In a pump's motor, this part holds the front bearing in its housing and carries the ring that earths the shaft. Distances run from the bearing's rear face.

- **Bearing:** 6206, 62 mm outside. Hold its outer ring (51.8 mm inside). The inner ring, 40.2 mm across, and the 36 mm shaft collar behind it turn at 1,750 rpm.
- **Housing:** its hub ends 0.1 mm ahead of the face. Two opposite 5.5 mm holes run through it, 38 mm from the axis. Their screw seats, 26.7 mm ahead, are reached only from the front.
- **Earthing ring:** 54 mm across, 7.5 mm thick, pressed in from behind. It needs a conducting path to the housing.
- **Thrust, backward:** 12 bar on 792 mm² gives 950 N; 18 bar on test, 1,425 N.
- **Room:** radius 60 mm, 15 mm behind the face.
- **Surroundings:** warm air, some grease.
- **Quantity:** 3,000 a year.

The thrust must pass from the bearing's outer ring into two screws turned from the front. So the cap carries the threads: M5 x 40 screws fill its 12 mm bosses.

I die-cast it in A380 and leave it bare, so that it earths the ring. Cast walls have draft, so both bores are turned; the bearing's face is turned flat.

The 12 mm depth is a 1.5 mm relief, a 3 mm web and the ring's 7.5 mm. The relief, 55 mm across, clears the inner ring, so the face presses only on the outer one. The bore of 36.8 mm clears the collar by 0.4 mm a side.

At 3 N m a screw pulls about 3 kN, 7.3 mm outside the bearing's flat face. A plain 13 x 4 mm ear would see 21,900 / 34.7 = 630 MPa. A rib 8 mm wide makes it 12 mm deep, for about 21,900 / 192 = 114 MPa.

CAD program (CadQuery, mm):

```python
"""Bearing cap. Clamps the front bearing's outer ring and holds the grounding ring; its origin is on the bearing."""

import math

import cadquery as cq

M5 = (5, 0.8, 4.2)
DIE_STOCK = 0.6
GREASE_ROOM_D = 55
CAP_SCREW_R = 38
CAP_D, CAP_EAR, CAP_THICK, CAP_RELIEF, CAP_BORE = 65, 13, 12, 1.5, 36.8
CAP_FLANGE, CAP_CUP_D, CAP_BOSS, CAP_RIB = 4, 60, 10, 8
GROUND_RING_D, GROUND_RING_THICK, GROUND_RING_TIGHT = 54, 7.5, 0.08


def corner(circle_r, half_width, fillet_r):
    """Where a fillet between a circle on the origin and the line y = half_width touches the circle and the line."""
    y = half_width + fillet_r
    x = math.sqrt((circle_r + fillet_r) ** 2 - y**2)
    scale = circle_r / (circle_r + fillet_r)
    return (x * scale, y * scale), (x, half_width)


CAP_FRONT_BORE = [(GREASE_ROOM_D / 2, 0), (GREASE_ROOM_D / 2, -CAP_RELIEF), (CAP_BORE / 2, -CAP_RELIEF), (CAP_BORE / 2, GROUND_RING_THICK - CAP_THICK)]
CAP_SEAT_R = (GROUND_RING_D - GROUND_RING_TIGHT) / 2
CAP_REAR_BORE = [(CAP_SEAT_R + 0.4, -CAP_THICK), (CAP_SEAT_R, 1 - CAP_THICK), (CAP_SEAT_R, GROUND_RING_THICK - CAP_THICK), (CAP_BORE / 2, GROUND_RING_THICK - CAP_THICK)]


def bearing_cap_blank():
    """A flange with two ears, and behind it a cup and two ribbed bosses; parted on its face."""
    (x, y), (ear_x, ear_y) = corner(CAP_D / 2, CAP_EAR / 2, 3)
    flange = cq.Workplane("XY", origin=(0, 0, DIE_STOCK)).moveTo(-x, y)
    for s in (1, -1):
        flange = (
            flange.threePointArc((0, s * CAP_D / 2), (s * x, s * y))
            .tangentArcPoint((s * ear_x, s * ear_y), relative=False)
            .lineTo(s * CAP_SCREW_R, s * ear_y)
            .threePointArc((s * (CAP_SCREW_R + CAP_EAR / 2), 0), (s * CAP_SCREW_R, -s * ear_y))
            .lineTo(s * ear_x, -s * ear_y)
            .tangentArcPoint((s * x, -s * y), relative=False)
        )
    flange = flange.close().extrude(-CAP_FLANGE - DIE_STOCK, taper=2)

    (x, y), (rib_x, rib_y) = corner(CAP_CUP_D / 2, CAP_RIB / 2, 1)
    (boss_dx, boss_y), (rib_end_dx, _) = corner(CAP_BOSS / 2, CAP_RIB / 2, 1)
    boss_x, rib_end_x = CAP_SCREW_R - boss_dx, CAP_SCREW_R - rib_end_dx
    cup = cq.Workplane("XY", origin=(0, 0, -CAP_THICK)).moveTo(-x, y)
    for s in (1, -1):
        cup = (
            cup.threePointArc((0, s * CAP_CUP_D / 2), (s * x, s * y))
            .tangentArcPoint((s * rib_x, s * rib_y), relative=False)
            .lineTo(s * rib_end_x, s * rib_y)
            .tangentArcPoint((s * boss_x, s * boss_y), relative=False)
            .threePointArc((s * (CAP_SCREW_R + CAP_BOSS / 2), 0), (s * boss_x, -s * boss_y))
            .tangentArcPoint((s * rib_end_x, -s * rib_y), relative=False)
            .lineTo(s * rib_x, -s * rib_y)
            .tangentArcPoint((s * x, -s * y), relative=False)
        )
    cup = cup.close().extrude(CAP_THICK - CAP_FLANGE, taper=-2)

    blank = flange.union(cup)
    flange_back = blank.faces("|Z").faces(">Z[1]").val()
    return blank.newObject(flange_back.innerWires()[0].Edges()).fillet(0.6)


machined = (
    cq.Workplane("XZ")
    .polyline([(CAP_D, 0), *CAP_FRONT_BORE[:-1], *CAP_REAR_BORE[::-1], (CAP_D, -CAP_THICK)])
    .close()
    .revolve(360, (0, 0, 0), (0, 1, 0))
)
screw_holes = (
    cq.Workplane("XY")
    .pushPoints([(CAP_SCREW_R, 0), (-CAP_SCREW_R, 0)])
    .circle(M5[0] / 2)
    .extrude(-CAP_THICK)
)

result = bearing_cap_blank().intersect(machined).cut(screw_holes)
```
